- Closes the open end of a small sliding gripper, and holds the foot of its lead screw and its two guide rods.
- Datum: x from the rear face of the gripper's back plate, y from the lead screw, z from this plate's inner face outward.
- Back plate: 5 mm thick and 30 mm wide, with M2 threads in its end at x = 2.5, y = ±9.
- Rods: 4 mm, at x = 10.5 and 31.5, y = 0.
- Lead screw at x = 21, y = 0. Its foot carries a 4 x 9 x 4 bearing, which starts at z = 1.2 and must be free to slide endwise.
- An outer cover takes two M2.5 screws at x = 31, y = ±9.
- Load: at full opening the screw pulls the bearing inward with about 130 N, while the carriage presses on the inner face just as hard. The M2 screws must not carry this.
- Five a year.

Pull and push meet in this plate, so the bearing needs a shoulder in the plate itself; then nothing goes round by the M2 screws. The plate is milled from 6061, 36 x 30 x 4 mm.

- **Bearing seat:** 9.01 mm across and 3 mm deep from outside, a sliding fit. It leaves a 1 mm lip with a 7.5 mm eye, which meets only the outer ring. At 130 N the lip's shear is 130 / (π x 9 x 1) = 4.6 MPa.
- **Rod holes:** reamed to 4.02 mm right through, so that the rods are held over nearly the full 4 mm. Each keeps 4 mm of metal to the bearing seat.
- **Screws:** plain holes for the M2 pair into the back plate, and M2.5 threads through the full 4 mm for the cover.

CAD program (FreeCAD, mm):

```python
"""End plate. Here z = 0 is the outer face and z rises inward, so z is 4 mm less the brief's z."""

import FreeCAD as App
import Part
from FreeCAD import Vector

UP = Vector(0, 0, 1)
CLEARANCE = {2: 2.4, 2.5: 2.9, 3: 3.4, 4: 4.5, 5: 5.5}
LEAD_IN = 0.3
SEAT = 0.01  # the clearance of the bearing in its seat, on the diameter

SCREW_BEARING = (4, 9, 4)  # 684, at its foot
BACK_T = 5
BACK_W = 30
BACK_SCREW = 9
SCREW_X = 21
ROD_SPACING = 21
ROD = 4
RODS = [(SCREW_X + side * ROD_SPACING / 2, 0) for side in (1, -1)]
BACK_SCREWS = [(BACK_T / 2, side * BACK_SCREW) for side in (1, -1)]
GRIPPER_DEPTH = 36
END_T = 4
END_LIP = 1
END_EYE = 7.5
END_SCREWS = [(31, side * BACK_SCREW) for side in (1, -1)]


def bore(diameter, start, depth):
    return Part.makeCylinder(diameter / 2, depth, start, UP)


def lead_in(diameter, start, along=UP):
    return Part.makeCone(diameter / 2 + LEAD_IN, diameter / 2, LEAD_IN, start, along)


def seat(diameter, start, depth):
    """A bore with a lead-in."""
    return [bore(diameter, start, depth), lead_in(diameter, start)]


plate = Part.makeBox(GRIPPER_DEPTH, BACK_W, END_T, Vector(0, -BACK_W / 2, 0))

holes = seat(SCREW_BEARING[1] + SEAT, Vector(SCREW_X, 0, 0), END_T - END_LIP)
holes += [bore(CLEARANCE[2], Vector(x, y, 0), END_T) for x, y in BACK_SCREWS]
holes.append(bore(END_EYE, Vector(SCREW_X, 0, 0), END_T))
for x, y in RODS:
    holes += seat(ROD + 0.02, Vector(x, y, 0), END_T)
    holes.append(lead_in(ROD + 0.02, Vector(x, y, END_T), -UP))
holes += [bore(2.5, Vector(x, y, 0), END_T) for x, y in END_SCREWS]

for hole in holes:
    plate = plate.cut(hole)

result = plate.removeSplitter()
Part.show(result)
```
